The rear wall of a microwave source's case carries its connections and closes the screen there. Datum, mm: outer face X0, gas axis Y0, case underside Z0.

A 53 mm gas gland passes at Y0, Z61; water bodies up to 20 mm at Y-106 and Y-80, Z14; 16 mm air bodies at Y8 and Y-57, Z10.5. The plate behind has M4 threads at Y-121, -37 and 43, Z10.5. M16 sockets sit at Y-84 and Y-56 and a 12.7 mm fuse holder at Y-112, all Z42, each with a 0.8 flat below. Earth, M4: Y-122, Z27. An 80x50 board hangs inside on M3 at Y-117.5/-46.5, Z65.5/106.5, with 3 mm lamps at Y-116, Z80/92.

The cover's inner faces are at Y-131.5, Y53.5 and Z120.5. Its M3 side screws enter at X-18, Z107. Contact strips 6.4 wide need a 0.5 gap. 150 a year.

This is a flat wall full of holes with a screened edge, so I laser cut it from 1.5 mm 304 and fold it. Three flanges lap under the cover, 0.5 mm clear of it, and the contact strips go on them. The top flange is 14 mm deep. The side ones are 25 mm, because the cover screws' clinch nuts sit 18 mm in and need sheet all round them. The side flanges stop 3 mm below the top, which keeps the corner bends apart.

The gland gets a 54.5 mm hole, the water bodies 21 mm and the air bodies 16.8 mm. The M4 screws get 5 mm holes, so the panel can shift until everything passes. The socket and fuse holes keep a flat, which stops those parts turning when their nuts are tightened. Board standoffs are clinched into 4.2 mm holes, so the board's screws stay inside. Under the air holes only 1.6 mm of sheet is left. It carries no load, but it needs care in handling.

The part in OpenSCAD (millimetres):

```openscad
// Rear panel.

$fn = 96;
eps = 0.01;

FUSE_THREAD = 12.7;  // panel fuse holder, 1/2-24 UNS
CLINCH_HOLE = 4.2;
LENGTH = 235;
WIDTH = 188;
HEIGHT = 122;
AXIS_Z = HEIGHT / 2;
FAR = 55;
MID_Y = FAR - WIDTH / 2;
SHEET = 1.5;
BEND_R = 1.5;
FOLD = BEND_R + SHEET;
SEAM = 0.5;
INNER_W = WIDTH - 2 * (SHEET + SEAM);
INNER_H = HEIGHT - SHEET - SEAM;
FLAT_W = INNER_W - 2 * FOLD;
SIDE_SCREW_X = LENGTH - 18;
SIDE_SCREW_Z = HEIGHT - 15;
LAP = 14;
WIDE_LAP = 25;
PANEL_FOOT = 0.5;
INLET_HOLE = 54.5;
AIR_HOLE = 16.8;
WATER_HOLE = 21;
LAMP_HOLE = 3.5;
PANEL_SCREW_HOLE = 5;
// a flat keeps each socket and the fuse holder from turning
KEY_FLAT = 0.8;
KEY_PLAY = 0.2;
FUSE_AT = [-112, 42];
POWER_AT = [-84, 42];
CONTROL_AT = [-56, 42];
EARTH_AT = [-122, 27];
BOARD_Y = -82;
BOARD_Z = 86;
BOARD_SCREWS = [for (x = [-35.5, 35.5], y = [-20.5, 20.5]) [x, y]];
BOARD_LAMPS = [[34, 6], [34, -6]];
FLANGE_H = 83;
PLATE_TOP = AXIS_Z - FLANGE_H / 2;
PLATE_T = PLATE_TOP - SHEET;
PANEL_SCREWS = [MID_Y - 82, -37, MID_Y + 82];
PIPE_DEPTH = 5.5;
WATER_IN_Y = -106;
WATER_OUT_Y = -80;
AIR_OUT_Y = -57;
WATER_Z = PLATE_TOP - PIPE_DEPTH;
AIR_Y = 8;
GALLERY_Z = PLATE_TOP - PLATE_T / 2;

// Section of a bent sheet that lines the rectangle from low to high.
// A 1 in open leaves out the sheet on the low side of that axis.
module folded(low, high, open) {
    start = low - 2 * FOLD * open;

    module core()
        translate(start + [FOLD, FOLD])
            square(high - start - 2 * [FOLD, FOLD]);

    intersection() {
        difference() {
            offset(r = FOLD) core();
            offset(r = BEND_R) core();
        }
        translate(low) square(high - low);
    }
}

// The wall with a flange at each side.
module lap_channel(reach, length)
    linear_extrude(length)
        folded([-reach, MID_Y - INNER_W / 2], [0, MID_Y + INNER_W / 2], [1, 0]);

module keyed(d)
    difference() {
        circle(d = d);
        translate([-d / 2, -d / 2 - KEY_FLAT]) square([d, 2 * KEY_FLAT]);
    }

module panel_openings() {
    rounds = [  // diameter, places
        [INLET_HOLE, [[0, AXIS_Z]]],
        [WATER_HOLE, [[WATER_IN_Y, WATER_Z], [WATER_OUT_Y, WATER_Z]]],
        [AIR_HOLE, [[AIR_Y, GALLERY_Z], [AIR_OUT_Y, GALLERY_Z]]],
        [4, [EARTH_AT]],
        [PANEL_SCREW_HOLE, [for (y = PANEL_SCREWS) [y, GALLERY_Z]]],
        [CLINCH_HOLE, [for (p = BOARD_SCREWS) [BOARD_Y - p[0], BOARD_Z + p[1]]]],
        [LAMP_HOLE, [for (p = BOARD_LAMPS) [BOARD_Y - p[0], BOARD_Z + p[1]]]]
    ];
    for (row = rounds, at = row[1])
        translate(at) circle(d = row[0]);
    for (socket = [[16, POWER_AT], [16, CONTROL_AT], [FUSE_THREAD, FUSE_AT]])
        translate(socket[1]) keyed(socket[0] + KEY_PLAY);
}

module panel()
    difference() {
        union() {
            translate([0, MID_Y + FLAT_W / 2, 0])
                rotate([90, 0, 0])
                    linear_extrude(FLAT_W)
                        folded([-LAP, PANEL_FOOT], [0, INNER_H], [1, 1]);
            translate([0, 0, PANEL_FOOT])
                lap_channel(WIDE_LAP, INNER_H - FOLD - PANEL_FOOT);
        }
        translate([-SHEET - eps, 0, 0])
            rotate([90, 0, 90])
                linear_extrude(SHEET + 2 * eps)
                    panel_openings();
        translate([SIDE_SCREW_X - LENGTH, MID_Y, SIDE_SCREW_Z])
            rotate([90, 0, 0])
                cylinder(d = CLINCH_HOLE, h = WIDTH, center = true);
    }

panel();
```
